Four posts per machine hold up the bridge that carries a hose mast. They stand in pairs, one pair on each side, 32 mm apart fore and aft.

A post's foot rests on a sheet stack 6 mm thick, with an M6 screw coming from below through a 6.6 mm hole. On its top, 78 mm higher, lies a 3 mm sheet foot held by an M6 screw and washer from above.

A snagged hose pulls level with 150 N, 533 mm above the posts' feet. Each side takes half of that, so one post of a pair is pulled and the other pushed with 1.25 kN. The place is exposed to rain. Yearly need: 600.

Most of the load runs along the post. The M6 screws see 1,250 N on 20 mm², about 62 MPa, so M6 at both ends is enough, and the post's own section has far more to give.

I use hexagon bar, 12 mm across flats. A spanner can hold it while either screw is tightened, and no flats have to be milled. Round the thread it still leaves 3 mm of metal.

Both ends are tapped 16 mm deep, which takes a 20 mm screw from below and a 16 mm one from above, each with full grip. The two ends are alike, so it fits either way up. The length is the 78 mm between the seats, with the corners chamfered so that the end faces sit flat.

Free-cutting steel makes this a quick job on a bar lathe: face, drill, tap, part off. It rusts, so it is zinc-plated.

The part in build123d (millimetres):

```python
"""Bridge post, upright along z. Its origin is at mid-length, 39 mm above its foot."""

from functools import cache
from math import cos, hypot, radians
from build123d import *

PITCH = {3: 0.5, 4: 0.7, 5: 0.8, 6: 1, 8: 1.25, 9.73: 0.907, 13.16: 1.337, 16.66: 1.337}
TAP_DRILL = {3: 2.5, 4: 3.3, 5: 4.2, 6: 5, 8: 6.8, 9.73: 8.8, 13.16: 11.8, 16.66: 15.5}
PLATE_TOP = 162
POST_TOP = 240


def chamfered(points):
    """Corners (r, z) of a turned section; a third number breaks that corner by so much."""
    out = []
    for k, (r, z, *size) in enumerate(points):
        if not size:
            out.append((r, z))
            continue
        for other in (points[k - 1], points[(k + 1) % len(points)]):
            part = size[0] / hypot(other[0] - r, other[1] - z)
            out.append((r + (other[0] - r) * part, z + (other[1] - z) * part))
    return out


def half_section(points, plane=Plane.XZ):
    with BuildSketch(plane) as section:
        Polygon(*chamfered(points))
    return section.sketch


def both_ends(points):
    """A section that is the same at both ends, from its upper half."""
    return points + [(r, -z, *size) for r, z, *size in reversed(points)]


def tapped(d, depth, face, way=-1):
    """Section of a blind tapped hole, from its mouth to the drill's point."""
    core, floor = TAP_DRILL[d] / 2, face + way * (depth + 2 * PITCH[d])
    return [(d / 2, face, 0.4), (d / 2, face + way * depth), (core, face + way * depth), (core, floor), (0, floor + way * 0.6 * core)]


def hexagon(across, z=0):
    with BuildSketch(Plane.XY.offset(z)) as outline:
        RegularPolygon(across / 2, 6, major_radius=False)
    return outline.sketch


def hex_corner(across):
    return across / 2 / cos(radians(30)) + 0.01


def hex_post(across, length, thread, depth):
    return both_ends([(hex_corner(across), length / 2, 1), *tapped(thread, depth, length / 2)])


POST_AF = 12
BRIDGE_POST = hex_post(POST_AF, POST_TOP - PLATE_TOP, 6, 16)


@cache
def make_bridge_post():
    with BuildPart() as post:
        revolve(half_section(BRIDGE_POST), Axis.Z)
        extrude(hexagon(POST_AF), POST_TOP, both=True, mode=Mode.INTERSECT)
    return post.part


result = make_bridge_post()
```
